Small lift-off hinges carry the light inner doors of a freezer. I want one leaf that serves on both the wall and the door, turned end for end. There are eight in a cabinet, or 12,000 a year.

The pin is 6 mm in diameter and 44 mm long under its head. It drops in from above through the upper leaf and into the lower one. Measured from its axis, the door's edge offers a flat face for welding that starts 3 mm behind, after a rounded corner, and is 6 mm deep. The wall is a flat 1 mm stainless sheet that starts 4 mm behind the axis. Door edge and wall face each other with the axis midway, and the gap may be at most 10 mm.

A door weighs 33 N, and each hinge also takes 20 N sideways. It has to swing freely at -80 °C with no grease, and stand water and ethanol. The leaves are welded in a jig, which needs something to locate on.

At 12,000 a year a progressive die pays: it pierces, slits, curls and parts the leaf from 1.5 mm 304 strip.

The knuckle is curled to a 6.2 mm bore, which gives the pin 0.1 mm of play all round, enough to turn dry in the cold. Outside it measures 9.2 mm, within the 10 mm gap. The curl covers 295 degrees and needs no weld, because 20 N sideways, on the 14 mm that the pin enters the lower leaf, bends the strip by only about 15 MPa.

The flat runs on at a tangent from the knuckle and ends 9 mm behind the axis, flush with the end of the door's 6 mm weld face. As its outer face touches the same plane as the knuckle, the leaf lies flat on wall or door.

Each leaf is 30 mm high, so the pin passes the upper one and enters the lower by 14 mm. A 2 mm hole at mid-height locates it in the die and again in the welding jig. It sits 6 mm behind the axis, because a straight 2 mm jig pin has to come in from the knuckle's side: at 5 mm it would foul the curl by 0.6 mm, and at 6 mm it clears the curl by 0.4 mm. That leaves 2 mm of strip between the hole and the leaf's end.

The model, in build123d:

```python
"""Inner leaf."""

from build123d import *

RIGHT = (1, 0, 0)
CUT = Mode.SUBTRACT
LEAF_T, LEAF_H, LEAF_L, LEAF_BORE, LEAF_CURL = 1.5, 30, 9, 6.2, 295
KNUCKLE = LEAF_BORE / 2 + LEAF_T


def facing(point, way):
    return Plane(point, z_dir=way).location


def block(xs, ys, zs, mode=Mode.ADD):
    with Locations((sum(xs) / 2, sum(ys) / 2, sum(zs) / 2)):
        Box(*(abs(b - a) for a, b in (xs, ys, zs)), mode=mode)


def rods(d, points, way, length, mode=Mode.ADD):
    with Locations(*[facing(p, way) for p in points]):
        Cylinder(d / 2, length, align=(Align.CENTER, Align.CENTER, Align.MIN), mode=mode)


def holes(d, points, way, depth=6):
    rods(d, points, way, depth, CUT)


with BuildPart() as leaf:
    with BuildSketch(Plane.XZ):
        with Locations((LEAF_BORE / 2, -LEAF_H)):
            Rectangle(LEAF_T, LEAF_H, align=Align.MIN)
    revolve(axis=-Axis.Z, revolution_arc=LEAF_CURL)
    block((LEAF_BORE / 2, KNUCKLE), (0, LEAF_L), (-LEAF_H, 0))
    holes(2, [(LEAF_BORE / 2, LEAF_L - 3, -LEAF_H / 2)], RIGHT)  # locates it in the die and the welding jig, whose pin passes the curl

result = leaf.part
```
